Operators set a sliding guide arm close to the stock, and this rule tells them where it stands. It lies on the front of the rail on which the arm slides.

From the rail's left end:
- The arm's left edge is the pointer. Zero is at 569 mm, and readings grow to the left.
- Show centimetres to 45 and half inches to 18.
- Two M3 threads in the rail, at 71 and 706 mm, on its centre line.
- The rail's front has a recess 48 mm high and 1 mm deep along its whole length. The arm slides over the rail's face, so the rule must not stand out of the recess. Only the screws' heads may: the arm is cut back 3 mm there, from 30 mm below the centre line to 20 mm above it.

It must stay readable under coolant, chips and wiping. One per saw, 400 saws a year.

The recess is 1 mm deep, so the rule is 0.8 mm aluminium sheet and lies 0.2 mm below the rail's face. The arm never rubs on it. An M3 pan head, 2.4 mm high on a 0.4 mm lock washer, stands 2.6 mm out of the rail's face and passes through the arm's 3 mm relief. At 44 mm high the rule drops into the recess with 2 mm to spare above and below.

Printed marks would soon wear off. The laser that cuts the outline also engraves the lines, 0.3 mm wide and 0.3 deep, and the sheet is then enamelled white. That alone would leave white lines on white, so black paint must be rubbed into them and wiped off the face. No other tool is needed, which suits a few hundred a year.

Centimetres stand above the middle and half inches below, so the two cannot be confused. Every fifth centimetre and every full inch has a longer line, 10 mm instead of 6.

With lines alone, an operator would have to count up to 45 of them to read the arm's place. So figures 5 mm high are engraved beyond every longer line, with "cm" and "in" to the right of the zeros. Between the longer lines and the rule's edges 9 mm is free, which leaves 2 mm above and below the figures. They are made up of straight strokes as wide and as deep as the lines, so they hold the paint equally well. The strokes stop 0.2 mm short of each other: where two crossed, the laser would burn about 0.6 mm into the 0.8 mm sheet.

The rule is 647 mm long. That covers both screws and runs past the last mark at 18 inches. The screw holes are 3.4 mm, which leaves a little play to set zero against the arm.

CAD program (CadQuery, mm):

```python
"""Scale.

The rail's left end lies at x = 23, its centre line at z = 304 and its front face at y = 3; y points into the rail.
"""

import cadquery as cq

RAIL_Y = (3, 27)
RAIL_Z = 304
SCALE_X = (88, 735)
SCALE_ZERO = 592
CLEAR = {3: 3.4, 4: 4.5, 5: 5.5, 6: 6.6, 8: 9, 10: 11, 12: 13.5}
SCALE_SCREWS = [(x, RAIL_Z) for x in (SCALE_X[0] + 6, SCALE_X[1] - 6)]
STROKES = {  # x and z from a figure's middle, width and height; none touches another
    "a": (0, 2.35, 2, 0.3),
    "b": (1.35, 1.3, 0.3, 2.4),
    "c": (1.35, -1.3, 0.3, 2.4),
    "d": (0, -2.35, 2, 0.3),
    "e": (-1.35, -1.3, 0.3, 2.4),
    "f": (-1.35, 1.3, 0.3, 2.4),
    "g": (0, 0, 2, 0.3),
    "h": (0, -1.425, 0.3, 2.15),  # middle of the m
    "i": (1.35, 0.6, 0.3, 0.5),  # dot of the i
}
FIGURES = {  # the strokes of each
    "0": "abcdef", "1": "bc", "2": "abdeg", "3": "abcdg", "4": "bcfg",
    "5": "acdfg", "6": "acdefg", "7": "abc", "8": "abcdefg", "9": "abcdfg",
    "c": "deg", "m": "cegh", "i": "ci", "n": "ceg",
}


def scale_ticks():
    """x, foot and tip of each: centimetres above, half inches below."""
    return [
        (SCALE_ZERO - k * step, RAIL_Z + 3 * s, RAIL_Z + s * (9 if k % major else 13))
        for step, count, major, s in ((10, 46, 5, 1), (12.7, 37, 2, -1))
        for k in range(count)
    ]


def scale_figures():
    """Each character and its middle: a number beyond every longer line, and the units right of the zeros."""
    labels = [
        (SCALE_ZERO - k * step, RAIL_Z + 17.5 * s, str(k * worth))
        for step, count, worth, s in ((50, 10, 5, 1), (25.4, 19, 1, -1))
        for k in range(count)
    ]
    labels += [(SCALE_ZERO + 8, RAIL_Z + 17.5 * s, unit) for s, unit in ((1, "cm"), (-1, "in"))]
    return [
        (mark, x + 4 * (k - (len(label) - 1) / 2), z)
        for x, z, label in labels
        for k, mark in enumerate(label)
    ]


face = RAIL_Y[0] + 0.2
rule = (
    cq.Workplane("XZ", origin=(0, face, 0))
    .moveTo(sum(SCALE_X) / 2, RAIL_Z)
    .rect(SCALE_X[1] - SCALE_X[0], 44)
    .pushPoints(SCALE_SCREWS)
    .circle(CLEAR[3] / 2)
    .extrude(-0.8)
)

ticks = cq.Workplane("XZ", origin=(0, face, 0))
for x, foot, tip in scale_ticks():
    ticks = ticks.moveTo(x, (foot + tip) / 2).rect(0.3, abs(tip - foot))
for stroke, (dx, dz, width, height) in STROKES.items():  # the figures
    spots = [(x + dx, z + dz) for mark, x, z in scale_figures() if stroke in FIGURES[mark]]
    ticks = ticks.pushPoints(spots).rect(width, height)

result = rule.cut(ticks.extrude(-0.3))
```
